In this robot the case of a servo swings to and fro by 30° each way, and your part closes the rear of that swinging frame.

Measure from the swing axis, with z up. Four standoffs, 6 mm in diameter with M3 threads, come back from the servo and end in one plane. They stand at x = ±5, at z = 33.9 and z = -14.1. On the axis itself is a fixed 6 mm brass stud, on which the part must turn. At z = 19 the part carries another 6 mm stud on its front face, threaded M3, which moves the robot's legs. A stalled servo puts up to 17 N across that stud.

A fixed plate lies 6.0 mm behind the standoffs' ends, and M3 pan heads are 2.4 mm high. Make 600 a year, for dry rooms.

All the interfaces lie in one plane and only 6.0 mm is free behind it. A flat plate of 2.5 mm MDF with 2.4 mm screw heads takes 4.9 mm, so 1.1 mm is left while it swings. Laser cutting puts all six holes in at one setting, which matters because the pivot must line up with the servo's own axis.

The pivot hole is 6.3 mm, an easy turning fit on the 6 mm stud. If it took the full 17 N alone, the pressure would be 17 / (6 × 2.5) = 1.1 MPa, low enough for wood on smooth brass at this slow swing.

The outline follows the standoffs. It is 18 mm wide and 56 mm long, which puts each corner hole's centre 4 mm from both edges and leaves 2.4 mm of wood outside the 3.2 mm holes. The corners are rounded to 4 mm about those same centres. The leg stud's hole at z = 19 sits on the centre line, in full width.

The part in CadQuery (millimetres):

```python
"""Crank plate, drawn flat: origin on the swing axis, on the rear face; y is the brief's z, and z points to the front."""

import cadquery as cq

T = 2.5  # MDF sheet
M3_CLEAR = 3.2
PIVOT_HOLE = 6.3
SERVO_L = 39.8
SERVO_AXIS = 10
SERVO_MID = SERVO_AXIS - SERVO_L / 2
FLANGE_PITCH_X, FLANGE_PITCH_Y = 48, 10
FLANGE_HOLES = [(SERVO_MID + x, y) for x in (-FLANGE_PITCH_X / 2, FLANGE_PITCH_X / 2) for y in (-FLANGE_PITCH_Y / 2, FLANGE_PITCH_Y / 2)]
PIN_NEAR, PIN_FAR = 15, 23  # their mean is the leg stud's height above the swing axis
CRANK = (PIN_NEAR + PIN_FAR) / 2
CRANK_W = 18
CRANK_END = 4

crank = (
    cq.Workplane("XY")
    .center(0, -SERVO_MID)
    .rect(CRANK_W, FLANGE_PITCH_X + 2 * CRANK_END)
    .extrude(T)
    .edges("|Z")
    .fillet(CRANK_END)
    .faces(">Z")
    .workplane(origin=(0, 0, T))
    .hole(PIVOT_HOLE)
    .pushPoints([(0, CRANK), *[(y, -x) for x, y in FLANGE_HOLES]])
    .hole(M3_CLEAR)
)

result = crank
```
